Needed: the pivot pin on which a patient lift's chest support tilts through 35 degrees, at about 2 degrees a second. Measure from the machine's middle plane, the same on both sides.

The chest support turns on bronze bushes of 16 mm bore, from 15 to 31 mm out. The arm holds the pin in steel bosses of 16 mm bore, from 34 to 56 mm out. Each boss has a 6.6 mm cross hole for an M6 bolt, 48 mm out, and the pin must neither turn nor wander in them.

In normal use each side carries 2.8 kN. If the drive stalls against its end stop, each side sees 12 kN. The pin goes in from one side, through everything. It must resist damp and cleaning fluids. 1,000 a year.

The stalled drive sets the material. From mid-bush at 23 mm to mid-boss at 45 mm is a lever of 22 mm, so 12 kN bends the pin with 264 N m. On 16 mm diameter that is 264,000 / 402 = 657 MPa, which would bend a structural steel for good. I take 42CrMo4, quenched and tempered, which yields at 750 MPa or more in this size; soft-annealed bar would bend too. In normal use the figure is about 150 MPa.

The pin is a plain bar, faced, ground and zinc plated. It measures 15.95 mm, which gives 0.05 mm of play in the 16 mm bores. It is 112 mm long, flush with the bosses' outer ends, and has no head or shoulder, so it slides through from either side. Chamfers of 1 mm lead it past the bushes' edges.

Two 6.6 mm cross holes, 48 mm from the middle, take the M6 bolts. They lie out in the bosses, beyond the stretch between the bushes where the bending is greatest.

The model, in CadQuery:

```python
"""Tilt pin."""

import cadquery as cq

clearance = {3: 3.4, 4: 4.5, 5: 5.5, 6: 6.6, 8: 9, 10: 11}
spine_y = 38
pin_play = 0.05
tilt_pivot = dict(pin=16, pin_y=spine_y + 18, bolt_y=48)
pivot = tilt_pivot

pin = (
    cq.Workplane("XY")
    .circle((pivot["pin"] - pin_play) / 2)
    .extrude(pivot["pin_y"], both=True)
    .faces("<Z or >Z")
    .edges()
    .chamfer(1)
)
bolt_holes = (
    cq.Workplane("YZ")
    .pushPoints([(0, -pivot["bolt_y"]), (0, pivot["bolt_y"])])
    .circle(clearance[6] / 2)
    .extrude(pivot["pin"] / 2, both=True)
)

result = pin.cut(bolt_holes)
```
